We need the soft working surface for the floor roller of a robot vacuum, 50,000 a year, to flick dust and hair toward a suction mouth at the roller's middle. It goes on a plastic tube of 20 mm outside diameter, between two end flanges 149.5 mm apart. The roller's axis runs 20 mm above the floor inside a hood of 21.4 mm radius, at 1,200 rpm while the robot moves at 0.3 m/s, and a jam puts 0.25 N m on it. Seen from its driven end, the roller turns anticlockwise.

Blades shed hair more easily than bristles, so I make sleeve and blades as one piece in silicone, which stays soft and doesn't mark floors. Five blades at 1,200 rpm wipe 100 times a second, or once every 3 mm of travel.

Their tips are moulded to a radius of 20.6 mm, and the sleeve's stretch on the tube takes them to about 20.8 mm: 0.8 mm into the floor and 0.6 mm short of the hood. They taper from 1.7 mm at the root to 1 mm at the tip, so the bend spreads along them instead of gathering at the root. Each blade twists by 24 degrees from the middle to either end. Put on the tube so that the blades' ends lead, this V sweeps inward to the mouth, and meets the floor bit by bit instead of slapping it over its full length.

The sleeve is about 1.5 mm thick with a 19.5 mm bore, stretched 2.5 percent onto the tube. I estimate that it grips with some 0.4 N m, more than a jam asks, but that is to be tested. It is pressed in a mould and stripped out.

The part in CadQuery (millimetres):

```python
"""Roller blades. A sleeve with five blades in a V, which wipe the floor and sweep toward the middle.

The roller's axis is z, with its driven end at the top. z = 0 is the outer face of the lower flange, which is 2 mm thick."""

import cadquery as cq

ROLLER_R = 20
ROLLER_ENDS = (-79.5, 74)

ROLLER_LONG = ROLLER_ENDS[1] - ROLLER_ENDS[0]
TUBE_D = 20

blades, twist, half, tip = 5, 24, ROLLER_LONG / 2 - 2, ROLLER_R + 0.6
middle = (0, 0, ROLLER_LONG / 2)

section = (
    cq.Sketch()
    .circle((TUBE_D + 2.6) / 2)
    .parray(0, 0, 360, blades)
    .polygon([(10, -0.9), (tip, -0.5), (tip, 0.5), (10, 0.9), (10, -0.9)])
    .reset()
    .clean()
)

side = cq.Workplane("XY", origin=middle).placeSketch(section).twistExtrude(half, twist)
bore = cq.Workplane("XY").circle((TUBE_D - 0.5) / 2).extrude(ROLLER_LONG)

result = side.mirror("XY", middle, union=True).cut(bore)
```
